A transport robot's frame rests on polyurethane springs. Each spring stands on the upper edge of a steel arm, and needs a seat there.

- Spring: 40 mm outside, 13.5 mm bore, 32 mm long when free. It carries up to 4.4 kN in service and may be squeezed to 24 mm at its 8.5 kN limit.
- The arm is 15.88 mm thick structural steel. Its edge is level for 23 mm each way from the spring's axis.
- The seat must keep the spring's lower end on the axis while the arm rocks a few degrees.
- A screw head, 13 mm across, reaches 8 mm down into the spring's bore from above.
- A wall stands 24.6 mm from the axis on one side; a plate crosses 23 mm along the arm.
- Open to floor spray, -25 to +40 °C.
- 600 a year.

The spring is 40 mm wide and the arm's edge under it only 15.88, so the seat has to spread the load over 12 mm of overhang on each side. A 43 mm disc supports the whole spring and stays clear of the wall.

At 4.4 kN the rubber presses with 4.0 MPa. On a 6 mm disc the overhang then sees 4.0 x 12² / 2 = 288 N mm per mm of width, or 48 MPa. At the spring's limit this is still below 100 MPa.

A 13 mm spigot fits the 13.5 mm bore. It is 8 mm long, so with the screw head above it 8 mm remain when the spring is squeezed to 24. A 2 mm chamfer leads the spring on.

All of it is round, so it is turned and parted off the bar in one chucking. S355 welds readily to the arm. Powder coat follows after welding.

The part in build123d (millimetres):

```python
"""Spring cup. Its spigot centres the spring's lower end."""

import math
from build123d import *

EDGE = 0.3
CUP = (43, 6, 13, 8)


def sin(degrees):
    return math.sin(math.radians(degrees))


def tan(degrees):
    return math.tan(math.radians(degrees))


def upward(face):
    return face if face.normal_at().Z > 0 else -face


def outline(*points):
    """A flat face through (x, y) corners; a third number rounds that corner."""
    spots, corners = [Vector(p[0], p[1]) for p in points], []
    for k, (point, here) in enumerate(zip(points, spots)):
        if len(point) < 3 or not point[2]:
            corners.append((here, None, here))
            continue
        back, on = (spots[k - 1] - here).normalized(), (spots[(k + 1) % len(spots)] - here).normalized()
        half = back.get_angle(on) / 2
        reach = point[2] / tan(half)
        corners.append((here + back * reach, here + (back + on).normalized() * (point[2] / sin(half) - point[2]), here + on * reach))
    edges = []
    for (start, middle, end), (after, _, _) in zip(corners, corners[1:] + corners[:1]):
        if middle is not None:
            edges.append(Edge.make_three_point_arc(start, middle, end))
        if (after - end).length > 1e-6:
            edges.append(Edge.make_line(end, after))
    return upward(Face(Wire(edges)))


def turned(profile, mode=Mode.ADD):
    """Revolves (radius, z) corners about z."""
    revolve(Plane.XZ * outline(*profile), Axis.Z, mode=mode)


across, thick, spigot, long = CUP
with BuildPart() as piece:
    turned([(0, 0), (across / 2 - EDGE, 0), (across / 2, EDGE), (across / 2, thick), (spigot / 2, thick), (spigot / 2, thick + long - 2), (spigot / 2 - 2, thick + long), (0, thick + long)])

result = piece.part
```
